A flooded thruster needs a shaft that carries its propeller clear of the housing, out to where a guard ring protects it. From the motor's mounting face, the 3 mm motor shaft projects 11.5 mm, with a flat from 3.5 mm onwards, 1.2 mm from the axis. It passes a 3 mm housing wall through a 9.5 mm hole. The propeller's PA12 hub starts 32.5 mm from the same face and is 10 mm long, with a 4.2 mm bore flattened 1.65 mm from the axis. The drive is reversible at 3,600 rpm, with 0.034 N m at peak and about 4 N of thrust. Users must be able to change the propeller. The yearly need is 200, for chlorinated water.

Thrust comes in both directions, so the propeller needs a shoulder on one side and a nut on the other. I turn the shaft from 316 stainless, since it is always wet.

The motor end is 8.5 mm across, which leaves 0.5 mm all round in the housing's hole. Its 3 mm bore is 11 mm deep and takes 10 mm of the motor shaft. The 2.75 mm wall gives an M2.5 set screw its thread, over the motor shaft's flat.

Beyond that the shaft necks to 6.5 mm and ends in a shoulder for the hub, 31 mm from its start. The 3.94 mm seat has a flat 1.5 mm from the axis. Once the bore's play is taken up, the hub's flat lies 1.65 + 0.13 = 1.78 mm from the shaft's axis. The edge of the shaft's flat then bears at a lever of √(1.97² − 1.78²) = 0.84 mm, and at 0.034 N m it carries about 34/0.84 = 40 N, spread along the hub. The seat stops 1 mm short of the hub's end, so that the nut clamps the hub and not the step. An M3 thread, 6.5 mm long, takes a locknut.

A plain round shaft gives the user nothing to hold while turning that nut. A new M3 locknut can take 0.4 N m, and if the propeller is held instead, the flat's edge carries 400/0.84 = 480 N, twelve times the drive's load, which would round out the PA12 hub. So the neck has two flats for a spanner, 5.5 mm across, from 17 to 23 mm from the shaft's start. Held there, the shaft passes the locknut's torque to the spanner and not through the hub.

The part in OpenSCAD (millimetres):

```openscad
// Propeller shaft. z = 0 is its motor end, 1.5 mm from the motor's mounting face; +Z points to the propeller.

$fn = 96;
eps = 0.01;

MOTOR_SHAFT_D = 3;
ADAPTER_D = 8.5;
ADAPTER_L = 31;
ADAPTER_BORE_L = 11;
ADAPTER_SET_Z = 5;
ADAPTER_SET_D = 2.5;
ADAPTER_NECK_D = 6.5;
ADAPTER_NECK_Z = 15;
// for a spanner that holds the shaft while the nut is turned
ADAPTER_FLATS = 5.5;
ADAPTER_FLATS_Z = 17;
ADAPTER_FLATS_L = 6;
PROP_HUB_L = 10;
PROP_SEAT_D = 4;
PROP_FLAT = 1.5;
PROP_THREAD_L = 6.5;

ADAPTER_SEAT_END = ADAPTER_L + PROP_HUB_L - 1;
ADAPTER_END = ADAPTER_SEAT_END + PROP_THREAD_L;
ADAPTER_OUTSIDE = [
    [ADAPTER_D / 2, 0],
    [ADAPTER_D / 2, ADAPTER_NECK_Z - 2],
    [ADAPTER_NECK_D / 2, ADAPTER_NECK_Z],
    [ADAPTER_NECK_D / 2, ADAPTER_L],
    [PROP_SEAT_D / 2 - 0.03, ADAPTER_L],
    [PROP_SEAT_D / 2 - 0.03, ADAPTER_SEAT_END - 0.5],
    [1.5, ADAPTER_SEAT_END],
    [1.5, ADAPTER_END - 0.4],
    [1.1, ADAPTER_END]
];

module shaft() {
    difference() {
        rotate_extrude()
            polygon(concat([[0, 0]], ADAPTER_OUTSIDE, [[0, ADAPTER_END]]));

        // motor shaft bore
        translate([0, 0, -eps])
            cylinder(d = MOTOR_SHAFT_D, h = ADAPTER_BORE_L + eps);

        // set screw hole
        translate([0, 0, ADAPTER_SET_Z])
            rotate([0, 90, 0])
                cylinder(d = ADAPTER_SET_D, h = ADAPTER_D / 2 + eps);

        // flat on the propeller seat
        translate([PROP_FLAT, -PROP_SEAT_D / 2, ADAPTER_L])
            cube([2, PROP_SEAT_D, ADAPTER_SEAT_END - ADAPTER_L]);

        // spanner flats
        for (s = [1, -1])
            translate([s * (ADAPTER_FLATS / 2 + 1), 0, ADAPTER_FLATS_Z + ADAPTER_FLATS_L / 2])
                cube([2, ADAPTER_NECK_D, ADAPTER_FLATS_L], center = true);
    }
}

shaft();
```
